- Mixes gas with air and leads it to an outer burner of a stove; two a stove, 120,000 a year.
- Datum: the shoulder of the gas tap.
- The tap's nose is 17 mm across and enters 6 mm. The tube must slip on and off it.
- A gas jet leaves on the axis at 12 mm. The larger burner takes 0.024 litre of butane a second and wants about 20 times as much air drawn in with it.
- The burner's cup has a 21 mm bored socket whose mouth is at 132 mm and which runs at least 5 mm in before it opens into the cup. This joint should hold by itself.
- The burner end gets hot; nothing but the two joints supports the tube.

The jet must pull in its own air, so the bore is a venturi. It narrows from 17.6 mm at the mouth to a 13 mm throat at 34 mm, then widens slowly to 17.4 mm at 142 mm. The mixture passes the throat at about 0.5 litre a second over 133 mm², or 3.8 m/s. The cone behind opens by only some 2.3° in all, so the flow stays on the wall and regains pressure.

This bore also suits die casting in A380, because two core pins meet at the throat and draw out at opposite ends. Walls are 1.8 mm over most of the length.

Two side windows, 11 × 18 mm, lie from 8 to 26 mm, on both sides of the jet's start. Air enters them at little more than 1 m/s.

The burner end is turned to 21.06 mm over 10 mm, a light press fit in the socket, and a collar butts against the socket's mouth.

The model, in CadQuery:

```python
"""Mixing tube."""

import cadquery as cq

CAST_DRAFT = 3
MIXER_WALL = 1.8
MIXER_MOUTH = [(17.6, 0), (15.9, 26)]
LONG_MIXER = [*MIXER_MOUTH, (13, 34), (17.4, 142)]
AIR_Z, AIR_L, AIR_W, SPIGOT_D, SPIGOT_L, SPIGOT_GRIP, COLLAR_L = 17, 18, 11, 21, 10, 0.06, 6
SOCKET_D = 26


def turned(points):
    """The solid of a profile of (radius, z) about z."""
    return cq.Workplane("XZ").polyline(points).close().revolve(360, (0, 0, 0), (0, 1, 0))


stations = LONG_MIXER
spigot_d = SPIGOT_D + SPIGOT_GRIP

bore, length = [(d / 2, z) for d, z in stations], stations[-1][1]
collar = length - SPIGOT_L
mixer = turned([
    *bore,
    (spigot_d / 2 - 0.5, length),
    (spigot_d / 2, length - 1),
    (spigot_d / 2, collar),
    (SOCKET_D / 2 - 1, collar),
    (SOCKET_D / 2 - 1, collar - COLLAR_L),
    (bore[3][0] + MIXER_WALL - 0.3, collar - COLLAR_L - 2),
    *[(r + MIXER_WALL, z) for r, z in bore[2::-1]],
])

air_window = (
    cq.Workplane("YZ", origin=(5, 0, AIR_Z))
    .placeSketch(cq.Sketch().rect(AIR_W, AIR_L).vertices().fillet(3))
    .extrude(8, taper=-CAST_DRAFT)
)
mixer = mixer.cut(air_window).cut(air_window.mirror("YZ"))

result = mixer
```
